- Shuts the chamber in the middle of a gripper, so that chips from above stay out of the drive.
- Zero height is the flat rim of the chamber, which is 19 mm across.
- From below, a rod head 16 mm across rises to 1.75.
- Round the part, three steel tracks meet. Their inner ends form a circle of 19.3, with a relief underneath that is 22 across and 1.3 high. They can hold the part down.
- Jaws slide across the middle at height 5.5.
- No working load; coolant, chips and 5 to 60 °C.
- 500 are needed each year.

Everything round it is circular and nothing loads it, so it is turned from 6061-T6 and clear anodised. It becomes a small hat that needs no screws.

A pilot of 18.9 mm reaches 1.5 mm into the chamber and centres it. A flange, 21.5 mm across and 1.2 mm thick, rests on the rim, and the tracks trap it with 0.1 mm of play.

The crown is 19 mm across and fills the circle between the tracks. Its top is at 5.3 mm, 0.2 mm under the sliding level, so the jaws pass without touching it.

Inside, a recess 17 mm across goes up to 3 mm. It clears the raised rod head by 1.25 mm above and 0.5 mm at the side, and leaves a roof 2.3 mm thick.

The part in CadQuery (millimetres):

```python
"""Centre cover. A hat that closes the rod's chamber; its pilot enters the chamber, and the three guides hold its flange down."""

import cadquery as cq

EDGE = 0.3
COLLAR_D = 16
CHAMBER_D = 19
GUIDE_FLOOR = 5.5
CENTRE_H = GUIDE_FLOOR - 0.2  # the centre cover's crown lies just under the sliding floor
CENTRE_FLANGE = (21.5, 1.2)  # across, thick
CENTRE_PILOT = (CHAMBER_D - 0.1, 1.5)  # across, long
CENTRE_ROOM = (COLLAR_D + 1, 3)  # for the rod's head: across, high


def turned(outline):
    """A solid of revolution about z from (radius, z) points."""
    return cq.Workplane("XZ").polyline(outline).close().revolve(360, (0, 0), (0, 1))


crown, flange, pilot, room = CHAMBER_D / 2, CENTRE_FLANGE[0] / 2, CENTRE_PILOT[0] / 2, CENTRE_ROOM[0] / 2
low = -CENTRE_PILOT[1]
cover = turned([
    (0, CENTRE_ROOM[1]), (room, CENTRE_ROOM[1]), (room, low), (pilot - EDGE, low), (pilot, low + EDGE), (pilot, 0), (flange, 0),
    (flange, CENTRE_FLANGE[1] - EDGE), (flange - EDGE, CENTRE_FLANGE[1]), (crown, CENTRE_FLANGE[1]), (crown, CENTRE_H - EDGE),
    (crown - EDGE, CENTRE_H), (0, CENTRE_H)])

result = cover
```
